- End plate of a combat robot's spinning weapon. It holds two striking bars at 19,200 rpm and takes blows itself.
- Datum: spin axis, at the outer face of the drum's collar.
- Drum: spigot 38.05 mm across and 6.35 mm long, ending flush with this plate; collar 42.5 mm across behind it.
- Bars: opposite each other, 8 mm radially by 4.76 mm, inner edges at 23.3 mm radius. Tenons 5.2 x 4.76 mm, level with the inner edge, pass through the plate. Each bar pulls outward with 1 kN here. The plate at their other end is keyed to the drum, and turns this one through the bars.
- A fixed wall stands 33.2 mm from the axis, and the edge of the lid on it 33.1 mm; a fixed part stands 7.8 mm out from the datum face.
- Outside the arena a 6.35 mm pin, parallel to the axis at 27 mm radius, must stop the weapon. It must go in between the bars.
- Three a year.

The pin's inner side lies at 23.8 mm radius. A 44.4 mm ring passes inside it, and two ears reaching 31.3 mm are caught by it. The ears' corners sweep 31.65 mm, which leaves 1.6 mm to the wall and 1.5 mm to the lid.

Each ear is 10.3 mm wide round a mortise 4.96 mm wide, so 2.67 mm stands on either side. The bar's 1 kN over 2 x 2.67 x 6.35 mm² is 30 MPa there. The 3.2 mm ring is kept round by the drum inside it. Roots of 6 mm radius lead the ears into the ring.

The bar lies against the mortise's outer end, with 2.8 mm of ear beyond it. The 0.2 mm of play is closed by the weld.

Wear steel of 450 HB is hard as bought, so it needs no heat treatment. A laser cuts the outline and mortises from 6.35 mm plate. The bore is then machined to 38.00 mm, because the press fit has only 0.05 mm of grip.

The model, in CadQuery:

```python
"""Beater plate. The bars lie against the outer ends of the mortises, and are welded there."""

import cadquery as cq

BEATER_T = 6.35
BEATER_RING_D = 44.4
BEATER_BORE = 38
EAR_W, EAR_R, EAR_ROOT_R, EAR_TIP_R = 10.3, 31.3, 6, 0.5
BAR_T, BAR_W, TENON_W, TENON_PLAY = 4.76, 8, 5.2, 0.2  # the welds close the play
BAR_R = EAR_R - BAR_W

ears = cq.Workplane("XY").rect(2 * EAR_R, EAR_W).extrude(BEATER_T)

plate = (
    cq.Workplane("XY")
    .circle(BEATER_RING_D / 2)
    .extrude(BEATER_T)
    .union(ears)
)
plate = plate.edges("|Z").filter(lambda e: abs(e.Center().x) < EAR_R - 1).fillet(EAR_ROOT_R)
plate = plate.edges("|Z").filter(lambda e: abs(e.Center().x) > EAR_R - 1).fillet(EAR_TIP_R)
plate = (
    plate.faces(">Z")
    .workplane(origin=(0, 0, BEATER_T))
    .hole(BEATER_BORE)
    .rarray(2 * BAR_R + TENON_W - TENON_PLAY, 1, 2, 1)
    .rect(TENON_W + TENON_PLAY, BAR_T + TENON_PLAY)
    .cutThruAll()
)

result = plate
```
